Design the sweeping surface for one half of a pool robot's brush; 60,000 are needed a year. It goes over a plastic core 104.5 mm long that tapers from 37 mm across at the inner end to 34.8 mm at the outer. Four ribs along the core stand 1 mm proud and narrow from 3.8 to 1.8 mm wide; they turn it with 0.3 N m at 90 rpm. A flange 37 mm across and 1.5 mm thick lies against the core's inner end and has to be covered too. The pool floor passes 39 mm below the axis on new tracks and 38 mm on worn ones, and the housing leaves a radius of 42 mm. It has to sweep sand and leaves off tile, concrete and liner, follow an uneven floor, and last in chlorinated water.

EPDM stands chlorine and bends without marking a liner. The sleeve is pressed as a tube with 16 fins along it. They are moulded to a radius of 40 mm, and the stretch over the core pushes them out by about 0.3 mm, to 40.3 mm: they reach 1.3 mm below a flat floor on new tracks, and 2.3 mm once the treads wear. Each fin thins from 2 mm at the root to 1 mm at the tip, so the tip gives first.

Fins moulded to 38.7 mm would end at 39 mm on the core. On new tracks they would just touch a flat floor, and miss every hollow in an uneven one. The further 1.3 mm lets them sweep hollows up to that depth, and still leaves 1.7 mm to the housing.

A whole fin would ride up on one pebble. Four slits divide each into five flaps of about 20 mm that bend on their own. Moulding them would take 64 thin steel blades, so the fins are moulded whole and then cut, 1.2 mm wide and down to a radius of 25 mm, which leaves the tube intact.

The bore follows the core's taper, 0.8 mm smaller, so it is stretched on and grips. Grooves for the four ribs take the torque, about 4 N each. A wider mouth, 39.2 mm, covers the flange.

The part in CadQuery (millimetres):

```python
"""Brush sleeve."""

import math
import cadquery as cq

LEAST_DRAFT = 0.6
BRUSH_R = 40  # 40.3 once stretched over the core, to reach into hollows
BRUSH_GAP, BRUSH_LENGTH, SLEEVE_R, FINS, FLAPS, SLIT_R, SLIT_WIDTH = 5, 105, 21, 16, 5, 25, 1.2
CORE_X, CORE_END, CORE_R, CORE_TIP_R = 4, 108.5, 18.5, 17.4


def slope(height, angle):
    return abs(height) * math.tan(math.radians(angle))


CORE_LENGTH = CORE_END - CORE_X


def core_keys(grown, start, end):
    """One of the four ribs along the brush core, which turn the sleeve."""
    return (
        cq.Workplane("XY", origin=(0, 0, start))
        .moveTo(CORE_R - 1.5 + grown / 2, 0)
        .rect(5 + grown, 3.8 + 2 * grown)
        .workplane(offset=end - start)
        .moveTo(CORE_TIP_R - 0.4 + grown / 2, 0)
        .rect(2.8 + grown, 1.8 + 2 * grown)
        .loft()
    )


SLITS = [BRUSH_LENGTH * k / FLAPS for k in range(1, FLAPS)]


def make_brush_sleeve(slit=True):
    """It is moulded with whole fins, which are then slit into flaps."""
    start = CORE_X - BRUSH_GAP / 2
    end = start + CORE_LENGTH
    sleeve = cq.Workplane("XY").circle(SLEEVE_R).extrude(BRUSH_LENGTH)
    fin = (
        cq.Workplane("XY")
        .polyline([(SLEEVE_R - 1, -1), (BRUSH_R, -0.5), (BRUSH_R, 0.5), (SLEEVE_R - 1, 1)])
        .close()
        .extrude(BRUSH_LENGTH)
    )
    for k in range(FINS):
        sleeve = sleeve.union(fin.rotate((0, 0, 0), (0, 0, 1), 360 * k / FINS))
    if slit:
        ring = cq.Workplane("XY").circle(BRUSH_R + 1).circle(SLIT_R).extrude(SLIT_WIDTH / 2, both=True)
        for z in SLITS:
            sleeve = sleeve.cut(ring.translate((0, 0, z)))
    tip_r = CORE_TIP_R - 0.4  # stretched over the core
    bore = (
        cq.Workplane("XZ")
        .polyline([
            (0, 0),
            (CORE_R + 1.1, 0),
            (CORE_R + 1.1, start),
            (tip_r + slope(CORE_LENGTH, LEAST_DRAFT), start),
            (tip_r, end),
            (0, end),
        ])
        .close()
        .revolve(360, (0, 0, 0), (0, 1, 0))
    )
    sleeve = sleeve.cut(bore)
    key = core_keys(0.05, start - 0.1, end)
    for angle in (45, 135, 225, 315):
        sleeve = sleeve.cut(key.rotate((0, 0, 0), (0, 0, 1), angle))
    return sleeve


result = make_brush_sleeve()
```
